The belt of a belt squat machine pulls on a 10 mm hanging plate at the tip of the lever arm. Two of these parts, one on each side, join that plate to the arm.

Datum: the arm's axis at the front face of its end plate; x forward, y up, in mm.
- The end plate is 64 wide and reaches from y = +45 to −77. This part is fixed to its front face.
- The hanging plate's top edge is at +35. Its lower edge rises from −72 at x = 0 to −18 at x = 335.
- M12 bolts at (20, 17), (20, −50) and (88, −38) clamp it.
- The belt's hook, 20 thick, goes through 32 mm holes at (149, 9), (229, 9) and (309, 9), and must swing freely on both sides of the plate.

The pull is up to 2.23 kN upward at the inner hole and 2.0 kN at the outer. Indoors; 2,000 a year.

This is a flat bracket in bending, laser cut from 5 mm S235 and welded along its rear edge.

The outer hole is the worst case: 2.0 kN x 289 mm = 578 N·m at the first pair of bolts. There the two cheeks are 104 mm deep. Less the 13 mm holes they have about 12,300 mm³, so the stress is 47 MPa, against 235.

The rear edge uses the hanging plate's full height, 107 mm, for a long weld. The lower edge follows the plate's slope. The bolts form a triangle, so they resist turning as well as lifting; the front one takes about 5 kN.

The top edge steps down from +35 to −20 as it runs forward, and the cheek ends at x = 107. That is just enough to surround the front bolt, and it stops 26 mm short of the inner hole's edge, out of the hook's way. The free corners are rounded by 6 mm.

The part in FreeCAD (millimetres):

```python
"""Cheek. x runs from the lever arm's pivot: the end plate's front face, the brief's datum, is at x = 1089."""

import FreeCAD as App
import Part
from FreeCAD import Vector

THIN = 5
MEDIUM = 6
CLEAR = {6: 6.6, 8: 9, 10: 11, 12: 13}
NOSE_AT = 1089
HANGER_L, HANGER_TOP, HANGER_H, HANGER_TIP_H = 335, 35, 107, 53
NOSE_BOLTS = [(1109, 17), (1109, -50), (1177, -38)]
CHEEK_STEPS = [(1127, HANGER_TOP), (1127, 5), (1160, -20), (1196, -20)]


def hanger_underside(x):
    return x, HANGER_TOP - HANGER_H + (HANGER_H - HANGER_TIP_H) * (x - NOSE_AT) / HANGER_L


outline = [
    hanger_underside(NOSE_AT),
    hanger_underside(CHEEK_STEPS[-1][0]),
    *reversed(CHEEK_STEPS),
    (NOSE_AT, HANGER_TOP),
]

bolt_holes = [Part.makeCylinder(CLEAR[12] / 2, THIN, Vector(x, y, 0)) for x, y in NOSE_BOLTS]

profile = Part.makePolygon([Vector(x, y, 0) for x, y in outline + outline[:1]])
cheek = Part.Face(profile).extrude(Vector(0, 0, THIN))
corners = [
    edge
    for edge in cheek.Edges
    if edge.BoundBox.ZLength > THIN / 2 and edge.CenterOfMass.x > NOSE_AT + 1
]
cheek = cheek.makeFillet(MEDIUM, corners).cut(bolt_holes)

result = cheek
Part.show(result)
```
